The side walls of a jaw crusher stand on flat feet that stick out at their base. This part braces a wall against its foot, so that the foot can't bend up. Sizes start at the corner where the wall's outer face meets the foot's top.

- The foot reaches 155 mm out, at 90 degrees to the wall. Both are S355 plate.
- A continuous weld with legs of about 14 mm runs along that corner and must not be interrupted.
- M36 anchor nuts stand on the foot, the nearest 275 mm along the wall from the brace's middle. They need room for a spanner.
- Load: the machine weighs 16.5 t and has eight of these braces, so 16 500 kg × 9.81 / 8 = 20 kN each. Assume that it acts at the foot's outer edge.
- Outdoors, shaken at 250 rpm.
- 320 a year.

A flat triangular plate does this job, flame cut from 40 mm S355 and welded in as cut. At 320 a year it needs no die and no machining.

It reaches 135 mm along the foot and 230 mm up the wall. The inner corner is cut away to a radius of 55 mm, so the long weld between wall and foot passes through. That leaves 175 mm of height joined to the wall. With 20 kN at the foot's edge, the bending stress there is 20 000 N × 155 mm / (40 × 175² / 6) mm³ = 15 MPa, so strength doesn't decide the thickness.

The sloping edge removes the outer corner, which would carry little. It doesn't run out to points: 55 mm of height remains at the outer end and 40 mm of width at the top. A sharp tip would melt away as the weld is taken round it.

That weld needs room on the foot at the outer end. It too has legs of about 14 mm, and 155 − 135 = 20 mm of foot is left beyond the plate. The 6 mm to spare allow for flame cutting and for setting the plate by hand. A reach of 152 mm, almost to the foot's edge, would leave the weld only 3 mm.

The model, in FreeCAD:

```python
"""Foot gusset."""

import math
import FreeCAD as App
import Part
from FreeCAD import Vector


def tan(angle):
    return math.tan(math.radians(angle))


PLATE_T = 40
FOOT_GUSSET = (135, 230)                    # leaves 20 of the foot for the weld round its outer end
GUSSET_TOE, GUSSET_TIP, GUSSET_SNIPE = 55, 40, 55


def gusset(width, height, tip=GUSSET_TIP, snipe=GUSSET_SNIPE, lean=0):
    """A gusset with its inner corner sniped to clear the weld; lean closes that corner from square."""
    toe = width * tan(lean)
    outline = Part.makePolygon([
        Vector(0, 0, 0),
        Vector(width, toe, 0),
        Vector(width, max(toe, 0) + GUSSET_TOE, 0),
        Vector(tip, height, 0),
        Vector(0, height, 0),
        Vector(0, 0, 0),
    ])
    plate = Part.Face(outline).extrude(Vector(0, 0, PLATE_T))
    return plate.cut(Part.makeCylinder(snipe, PLATE_T))


result = gusset(*FOOT_GUSSET)
Part.show(result)
```
